The lift cylinder of a small crane pushes on its boom through a 30 mm pin held by two of these, one on each side. Seen from the boom's heel pivot with the boom level, the pin is 305 mm ahead and 5 mm below; the boom is a tube 100 mm wide that reaches from 32 to 182 mm above the pivot, and the cylinder's eye, 54 mm in diameter and 97 mm wide, turns between the two pieces. The push is 31 kN at the load limit and 69 kN at relief pressure. With the boom fully down, the turret's edge comes within about 40 mm of the pin's centre. We need 60 a year.

Welding the lugs to the boom's sides sends the push straight into the upright walls, in their own plane, and leaves the 100 mm between them free for the 97 mm eye. Lugs under the boom would load its thin bottom wall.

The plate is 10 mm S355. Round the pin it has a radius of 36 mm, which stays inside the turret's 40 mm and leaves 21 mm of steel beside the hole. At relief pressure each lug takes 34.6 kN: 34,600 / (2 × 21 × 10) = 82 MPa there, and 115 MPa of bearing pressure from the pin.

The upper part covers 76 mm of the boom's side and is about 90 mm wide, which gives the welds length. The profile is laser-cut, and the pin hole is bored in line through both lugs after welding.

The part in CadQuery (millimetres):

```python
"""Lift lug."""

import math
import cadquery as cq

PLATE = 10
HEEL_PIN = 30
LIFT_HEAD = (305, -5)


def polar(radius, angle, about=(0, 0)):
    return about[0] + radius * math.cos(math.radians(angle)), about[1] + radius * math.sin(math.radians(angle))


def lobes(*circles):
    """An outline that wraps circles (x, y, radius) anticlockwise, as a belt does."""
    normals = []
    for (x0, y0, r0), (x1, y1, r1) in zip(circles, circles[1:] + circles[:1]):
        normals.append(math.degrees(math.atan2(y1 - y0, x1 - x0) - math.acos((r0 - r1) / math.hypot(x1 - x0, y1 - y0))))
    outline = cq.Workplane("XY")
    for k, (x, y, radius) in enumerate(circles):
        first, sweep = normals[k - 1], (normals[k] - normals[k - 1]) % 360
        start, middle, end = [polar(radius, first + sweep * share, (x, y)) for share in (0, 0.5, 1)]
        outline = outline.lineTo(*start) if k else outline.moveTo(*start)
        outline = outline.threePointArc(middle, end)
    return outline.close()


result = (
    lobes((*LIFT_HEAD, 36), (345, 104, 4), (262, 104, 4), (288, 30, 30))
    .moveTo(*LIFT_HEAD)
    .circle(HEEL_PIN / 2)
    .extrude(PLATE)
)
```
